The cutter of a slope mower is a single nylon cord, 2.4 mm thick, which sweeps a 200 mm circle at up to 8,800 rpm. It needs a head on the motor's 17 mm hub face, the datum, which points down 60.5 mm above ground and has a 4 mm pilot 2 mm long and two M3 threads, 6 mm deep and 12 mm apart. The cut must be 45 to 65 mm above ground, each arm of cord pulls outward with 21 N, and a worn cord must be changed by hand in the field without tools. Five heads a year will do, and they will hit stones.

At this speed balance comes first, so the head is turned from 6061-T6 bar, 30 mm across and 10 high, and everything milled into it comes in opposite pairs. A 4.1 mm recess centres it on the pilot.

The cord is woven, not clamped. It comes in through one side, turns down through a 6.5 mm well, crosses a bridge and leaves through the opposite well and side. Its four bends hold it, and it pulls out by hand once slack.

The side holes are 2.8 mm and lie 4.5 mm from the hub face, so the cut is at 56 mm. They flare with a 1.5 mm radius at the rim, where the cord bends back at each stone and would otherwise be cut through. The wells' open edges have the same radius. At the side holes' inner mouths the cord bends under its full 21 N, and a sharp edge would cut it through. Both mouths therefore have a 1 mm radius all round, ground through the well with a small burr and polished. It reaches to 2.1 mm from the hub face, so the wells end at 2 mm. The two screws sit in 6.5 mm counterbores on a 3 mm floor, out of the cord's way.

The part in build123d (millimetres):

```python
"""Cord head. Sits on the motor's hub face at z = 0, and +Z points to the ground. The cord lies over the bridge between two wells and leaves each by a rounded eyelet: its four bends hold it."""

import math
from build123d import *

M3_CLOSE = 3.2
PILOT_HOLE, PILOT_DEEP = 4.1, 2.2
PROP_SCREWS = 12
HEAD_D, HEAD_H, HEAD_EDGE, HEAD_FLANGE, CORD_LEVEL = 30, 10, 0.5, 3, 4.5
HEAD_POCKET_D = 6.5
WELL_PITCH = 13
CORD_HOLE = 2.8
EYELET_R = 1.5
MOUTH_R, WELL_FLOOR = 1, 2  # the wells go deeper than the counterbores, to leave room for the mouths' radius
ON_FLOOR = (Align.CENTER, Align.CENTER, Align.MIN)


def circle_of(diameter, count, start=0):
    return [(diameter / 2 * math.cos(a), diameter / 2 * math.sin(a)) for a in (math.radians(start + 360 * k / count) for k in range(count))]


PROP_HOLES = circle_of(PROP_SCREWS, 2)
WELLS = circle_of(WELL_PITCH, 2, 90)

rim, bore = HEAD_D / 2, CORD_HOLE / 2
with BuildPart() as head:
    Cylinder(rim, HEAD_H, align=ON_FLOOR)
    chamfer(head.edges().sort_by(Axis.Z)[0], HEAD_EDGE)
    with Locations([(x, y, HEAD_H) for x, y in WELLS]):
        Hole(HEAD_POCKET_D / 2, HEAD_H - WELL_FLOOR)
    fillet(head.edges().group_by(Axis.Z)[-1], EYELET_R)
    Cylinder(PILOT_HOLE / 2, PILOT_DEEP, align=ON_FLOOR, mode=Mode.SUBTRACT)
    with Locations([(x, y, HEAD_H) for x, y in PROP_HOLES]):
        CounterBoreHole(M3_CLOSE / 2, HEAD_POCKET_D / 2, HEAD_H - HEAD_FLANGE)
    with BuildSketch(Plane.XY.offset(CORD_LEVEL)):
        with BuildLine():
            FilletPolyline((bore, WELL_PITCH / 2), (bore, rim), (bore + 2 * EYELET_R, rim), radius=EYELET_R)
            Polyline((bore + 2 * EYELET_R, rim), (bore + 2 * EYELET_R, rim + 1), (0, rim + 1), (0, WELL_PITCH / 2), (bore, WELL_PITCH / 2))
        make_face()
        mirror(about=Plane.XZ)
    revolve(axis=Axis((0, 0, CORD_LEVEL), (0, 1, 0)), mode=Mode.SUBTRACT)
    wall = (WELL_PITCH + HEAD_POCKET_D) / 2  # the side holes' inner mouths lie here, and the cord bends over them
    fillet(head.edges().filter_by(lambda edge: abs(abs((edge @ 0.5).Y) - wall) < MOUTH_R), MOUTH_R)

result = head.part
```
